A steel pressure vessel, 56 mm in diameter, stands in this block and is heated to 300 °C, which takes the block to 335 °C. Heights count from the block's underside. Magnets that stir the vessel spin 5 mm below the block, so the vessel must stand low. Four 100 W cartridges, 8 × 50 mm, rest on a shield at −2 mm; their leads, two M4 thermocouples, an M6 thermal fuse and an M5 earth screw also come from below. Four 10 mm posts on a 73 mm circle carry the block, each with an M4 screw pulling 210 N. A cover with a 74 mm opening for the vessel lies at 63 mm, with a soft gasket of 80 mm bore and 5 mm width beneath it. The insulation's bore is 92 mm. Spills must not reach the wiring. 160 a year.

Even heat and a field that passes through point to aluminium: 6061, turned to 90 × 62 mm, then drilled and tapped on a mill.

The well is 56.3 mm wide, so the vessel still lifts out when hot, and its floor is only 3 mm, which keeps the vessel near the magnets. Everything else sits on the posts' 73 mm circle. There the 8 mm cartridge bores have over 4 mm of metal on both sides. Each cartridge spreads 100 W over π × 8 × 48 mm, about 8 W/cm².

At 335 °C the alloy goes soft, so the M4 threads are 15 mm deep for a pull of only 210 N.

Every drilled hole is blind and opens downward. The top is a dish, 2 mm deep, that drains into the well. Around it stands an 80 mm rim, 3 mm above a ledge. The gasket sits on that ledge, in the 4 mm under the cover, and shuts spills off from the insulation and leads.

The part in build123d (millimetres):

```python
"""Heating block. Every hole opens downward, so that what is spilt in the well stays there and is wiped out."""

import math
from build123d import *

BLOCK_D = 90
BLOCK_H = 62
BLOCK_FLOOR = 3
WELL_D = 56.3
RIM_D, RIM_W, RIM_H, DISH = 80, 1.5, 3, 2  # the block's top is a closed dish, wider than the cover's opening, which drains into the well
BLOCK_PCD, BLOCK_TAP, EARTH_TAP = 73, 15, 18  # ring of posts, cartridges and sensors; depths of thread
HEATER_D = 8
HEATER_L = 50
SENSOR_TURNS, CUTOUT_TURN, EARTH_TURN = (292.5, 247.5), 202.5, 157.5  # thermocouples for control and for the limiter
SENSOR_DEPTH, CUTOUT_DEPTH, PROBE_TAP = 22, 30, 9
CUT = Mode.SUBTRACT


def turned(*points, mode=Mode.ADD):
    """Revolves (radius, z) corners about z; a third number rounds that corner."""
    with BuildSketch(Plane.XZ) as section:
        with BuildLine():
            Polyline(*[p[:2] for p in points], close=True)
        make_face()
        for r, z, radius in [p for p in points if len(p) == 3]:
            fillet(section.vertices().sort_by_distance((r, z, 0))[0], radius)
    revolve(section.sketch, Axis.Z, mode=mode)


def hole(at, along, d, depth, tap=0, tap_depth=0, countersink=0, ream=0, pitch=0):
    """A drilled hole with its 118 degree point; a thread is drawn at its major diameter."""
    mouth = (tap or ream or d) / 2
    side = [(countersink / 2, 0), (mouth, countersink / 2 - mouth)] if countersink else [(mouth, 0)]
    side += [(mouth, tap_depth), (d / 2, tap_depth)] if tap else [(mouth, depth - 0.5), (d / 2, depth - 0.5)] if ream else []
    with BuildPart(mode=Mode.PRIVATE) as tool:
        turned((0, -1), (side[0][0], -1), *side, (d / 2, depth), (0, depth + 0.3 * d))
    add(Plane(at, z_dir=along).location * tool.part, mode=CUT)


def drill(holes):
    for one in holes:
        hole(**one)


def polar(radius, angle):
    return radius * math.cos(math.radians(angle)), radius * math.sin(math.radians(angle))


UP = (0, 0, 1)
TAP_DRILL = {3: 2.5, 4: 3.3, 5: 4.2, 6: 5, 8: 6.8}


def tapped(at, along, size, depth):
    return dict(at=at, along=along, d=TAP_DRILL[size], depth=depth + size / 2, tap=size, tap_depth=depth)


PILLARS = [polar(BLOCK_PCD / 2, 90 * k) for k in range(4)]
HEATERS = [polar(BLOCK_PCD / 2, 45 + 90 * k) for k in range(4)]
*SENSORS, CUTOUT_AT, BLOCK_EARTH = (polar(BLOCK_PCD / 2, turn) for turn in (*SENSOR_TURNS, CUTOUT_TURN, EARTH_TURN))
HEATER_HOLES = [dict(at=(*at, 0), along=UP, d=HEATER_D - 0.2, depth=HEATER_L + 0.5, ream=HEATER_D, countersink=HEATER_D + 1) for at in HEATERS]
BLOCK_HOLES = [*[tapped((*at, 0), UP, 4, BLOCK_TAP) for at in PILLARS], *[dict(tapped((*at, 0), UP, 4, PROBE_TAP), depth=SENSOR_DEPTH) for at in SENSORS],
               tapped((*BLOCK_EARTH, 0), UP, 5, EARTH_TAP), dict(tapped((*CUTOUT_AT, 0), UP, 6, PROBE_TAP), depth=CUTOUT_DEPTH)]
LEDGE = BLOCK_H - RIM_H


def block_section():
    r, well, rim, dish = BLOCK_D / 2, WELL_D / 2, RIM_D / 2, BLOCK_H - DISH
    outside = [(0, 0), (r - 0.5, 0), (r, 0.5), (r, LEDGE - 0.5), (r - 0.5, LEDGE), (rim, LEDGE), (rim, BLOCK_H - 0.5), (rim - 0.5, BLOCK_H)]
    return outside + [(rim - RIM_W, BLOCK_H), (rim - RIM_W - DISH, dish), (well + 1, dish - 0.5), (well, dish - 1.5), (well, BLOCK_FLOOR, 1), (0, BLOCK_FLOOR)]


with BuildPart() as heater:
    turned(*block_section())
    drill(HEATER_HOLES + BLOCK_HOLES)

result = heater.part
```
